One frame carries the drive, computer, rear camera and screen of a lobby robot's tilting head. Take the tilt axis as z 0 and the head's middle as x 0; the mounting plane lies 14 ahead of the axis. M3 threads face it from two bearing blocks (x ±25.5, z ±9.5), a servo (x 55 and 66, z −3 and 27) and a rear camera (x ±22, z 129); screw posts of the shell stand at x ±64, z −44, 44 and 160. A computer board, 108 × 58 and centred at z 79, stands on 8 mm M3 spacers at x ±49, z 55 and 103, and gives off 8 W through a soft pad; its sockets face forward at x ±43 and down at x ±8 on its lower edge, and must be reached from the front. The screen's frame hangs on shoulder screws at x ±64, z −24 and 138. Neck cables rise in the middle. Beside them four pads, 8 wide, are glued to the frame's back at x ±17.5, z ±23, and stop the tilt against the neck. The shell is 180 wide inside. A push at the head puts 2.7 N m through the frame near the axis. 2,000 a year.

All neighbours meet one plane, so a flat plate will do, and the computer's heat asks for aluminium. I laser-cut 3 mm sheet to 148 × 222 mm.

The soft pad presses on the plate's back. At 56 × 38 mm, about 2.6 mm thick and 3 W/mK, it costs some 3 K at 8 W.

The windows follow the plugs: 30 × 37 mm on each side for the two rows of sockets, 44 × 24 at the board's lower edge, and 24 × 76 in the middle for the neck's cables. A notch 112 mm wide in the top edge passes the screen frame's leads.

Beside the bearing blocks about 117 mm of width remain, so 2.7 N m gives about 15 MPa. Screws into blocks, servo, camera and shell pass through 3.4 mm holes from the front. Only the board's spacers and the shoulder screws need M3 threads in the plate.

The part in FreeCAD (millimetres):

```python
"""Head carrier. It carries the tilt drive and spreads the computer's heat; every socket is reached through it from the front.

The robot faces +y; here the tilt axis lies at y 57, z 1132."""

import FreeCAD as App
import Part
from FreeCAD import Vector


def pair(x, *rest):
    return [(x, *rest), (-x, *rest)]


def four(x, y, about=(0, 0)):
    return [(about[0] + i * x, about[1] + k * y) for i, k in ((1, 1), (-1, 1), (-1, -1), (1, -1))]


CLEAR = {3: 3.4, 4: 4.5, 6: 6.6}
TILT_Z = 1132
CAMERA_HOLES = pair(22, 7)
BLOCK_X = 22
BLOCK_T = 7
BLOCK_SCREW = 9.5
SERVO_SCREWS = four(5.5, 15, (60.5, TILT_Z + 12))
CARRIER_Y, CARRIER_T, CARRIER_W, CARRIER_Z = 71, 3, 148, (1078, 1300)
HEAD_SCREWS = [(x, z) for x in (64, -64) for z in (1088, 1176, 1292)]
BEZEL_STUDS = four(64, 81, (0, 1189))
BRAIN = (108, 58)
BRAIN_Z = 1211
BRAIN_SCREWS = four(49, 24, (0, 1211))
BRAIN_ROW_X = 43
REAR_CAMERA_Z = 1254


def rounded_plate(x, z, width, height, radius):
    """A plate as thick as the carrier, centred on x and z, with round corners."""
    plate = Part.makeBox(width, CARRIER_T, height, Vector(x - width / 2, CARRIER_Y, z - height / 2))
    corners = [e for e in plate.Edges if e.BoundBox.YLength > CARRIER_T / 2]
    return plate.makeFillet(radius, corners)


def holes(places, d):
    """Round holes through the carrier."""
    return [Part.makeCylinder(d / 2, CARRIER_T, Vector(x, CARRIER_Y, z), Vector(0, 1, 0)) for x, z in places]


def block_screws():
    return four(BLOCK_X + BLOCK_T / 2, BLOCK_SCREW, (0, TILT_Z))


def rear_camera_screws():
    return [(x, REAR_CAMERA_Z + z) for x, z in CAMERA_HOLES]


low, high = CARRIER_Z
inlets = BRAIN_Z - BRAIN[1] / 2
carrier = rounded_plate(0, (low + high) / 2, CARRIER_W, high - low, 5)
openings = [
    rounded_plate(0, high, CARRIER_W - 36, 26, 5),  # for the bezel's leads
    rounded_plate(0, TILT_Z + 6, 24, 76, 5),  # for the neck's
    rounded_plate(0, inlets - 8, 44, 24, 5),
]
openings += [rounded_plate(x, z, 30, 37, 4) for x, z in pair(BRAIN_ROW_X + 6, BRAIN_Z)]
openings += holes([*block_screws(), *SERVO_SCREWS, *rear_camera_screws(), *HEAD_SCREWS], CLEAR[3])
openings += holes(BRAIN_SCREWS + BEZEL_STUDS, 3)
for opening in openings:
    carrier = carrier.cut(opening)

result = carrier.removeSplitter()
Part.show(result)
```
